Background: the second of three double gears in a micro servo turns freely on the shaft of the angle sensor. This is its pinion. Heights are from the shaft's collar, on which it may rest; mm.

- Hardened shaft, 1.4 diameter; up to 1,510 rpm relative to it; greased.
- The output gear's lower face is at 3.9 and must not press on the pinion.
- Carries a steel wheel from 0.2 to 1.4 that brings in 20 mN m at stall. The wheel's bore has 10 inward teeth between diameters 2.33 and 2.76.
- Drives a 38-tooth steel wheel, module 0.25, 20 degrees, from 1.9 to 3.5, at 6.0 centres. The wheel's teeth are shifted inward by 0.45 module; its tip diameter is 9.8.
- 1,000,000 a year. Our own hobs go no finer than module 0.3, but drawn sections can be bought.

With module 0.25 out of reach of our hobs, I buy the teeth: drawn brass pinion rod with ten of them, which a lathe turns, drills and parts. The bore is sized to 1.42 mm and runs directly on the hardened shaft.

That shaft is thick for so small a pinion. Standard teeth would leave 0.23 mm of brass over the bore; an outward shift of 0.45 module makes it 0.34 mm. The root should see about 250 MPa at stall against a yield of 310, an estimate still to be tested.

For the wheel's seat the rod's teeth are turned down to 2.7 mm, with a small lead-in, up to a shoulder at the full 3.19 mm. The wheel is pressed on and grips their flanks. Overall length is 3.7 mm, which leaves 0.1 mm free at the collar and at the output gear.

CAD program (CadQuery, mm):

```python
"""Pinion B. z = 0 is its lower end, 0.1 above the shaft's collar.

The levels in GEAR_B are heights from the bottom of the servo's case, where the collar is at 17.8:
pinion bottom, wheel bottom, wheel top, pinion top.
"""

import math
import cadquery as cq

STAGE_2 = (0.25, 10, 38, 3.19, 9.8)
STAGE_3 = STAGE_2
PRESSURE_ANGLE, SHIFT, BACKLASH, ROOT_FILLET = 20, 0.45, 0.02, 0.35  # pinions are shifted outward, wheels inward; shift and fillet in modules
RUN_PLAY = 0.02
BREAK = 0.1
POT_SHAFT_D = 1.4
GEAR_B = dict(wheel=STAGE_2, pinion=STAGE_3, levels=(17.9, 18.0, 19.2, 21.6), bore=POT_SHAFT_D + RUN_PLAY, spigot=2.7)
HUB_D = 2.08


def polar(radius, angle):
    return radius * math.cos(angle), radius * math.sin(angle)


def root_d(module, teeth, shift):
    return module * (teeth - 2.5 + 2 * shift)


def half_tooth(radius, module, teeth, shift):
    """Half the angle that an involute tooth takes up at a radius; the flank is radial under the base circle."""
    alpha, pitch_r = math.radians(PRESSURE_ANGLE), module * teeth / 2
    roll = math.acos(min(1, pitch_r * math.cos(alpha) / radius))
    thickness = module * (math.pi / 2 + 2 * shift * math.tan(alpha)) - BACKLASH
    return thickness / (2 * pitch_r) + math.tan(alpha) - alpha - math.tan(roll) + roll


def tooth_gap(module, teeth, shift, tip_d, height):
    """One tooth gap of a gear, on +X, open to the outside and filleted at the root."""
    root, rim, blend = root_d(module, teeth, shift) / 2, tip_d / 2 + module / 20, ROOT_FILLET * module
    foot = module * teeth / 2 * math.cos(math.radians(PRESSURE_ANGLE))
    gap = lambda r: polar(r, math.pi / teeth - half_tooth(r, module, teeth, shift))
    flank = lambda k: gap(foot + k * (rim - foot))
    floor = gap(root + blend)[1] - blend
    return (
        cq.Workplane("XY")
        .moveTo(root, 0)
        .lineTo(root, floor)
        .tangentArcPoint(gap(root + blend), relative=False)
        .lineTo(*flank(0))
        .threePointArc(flank(0.1), flank(0.3))
        .threePointArc(flank(0.6), flank(1))
        .lineTo(rim + module, 0)
        .mirrorX()
        .extrude(height)
    )


def turned(profile):
    """A solid turned about Z from the (diameter, z) corners of its half section."""
    return cq.Workplane("XZ").polyline([(d / 2, z) for d, z in profile]).close().revolve(360, (0, 0), (0, 1))


def pinion_profile(gear):
    """The turned blank from its lower end: hub, spigot with a lead-in, shoulder, toothed length."""
    _, seat, shoulder, top = (z - gear["levels"][0] for z in gear["levels"])
    tip, spigot = gear["pinion"][3], gear["spigot"]
    return [(HUB_D, 0), (HUB_D, seat), (spigot - 2 * BREAK, seat), (spigot, seat + BREAK), (spigot, shoulder),
            (tip, shoulder), (tip, top - BREAK), (tip - 2 * BREAK, top)]


gear = GEAR_B

module, teeth, _, tip, _ = gear["pinion"]
profile = pinion_profile(gear)
top = profile[-1][1]
part = turned([(gear["bore"], 0), *profile, (gear["bore"], top)])

# a tooth is on +X
gap = tooth_gap(module, teeth, SHIFT, tip, top)
for k in range(teeth):
    part = part.cut(gap.rotate((0, 0, 0), (0, 0, 1), (k + 0.5) * 360 / teeth))

result = part
```
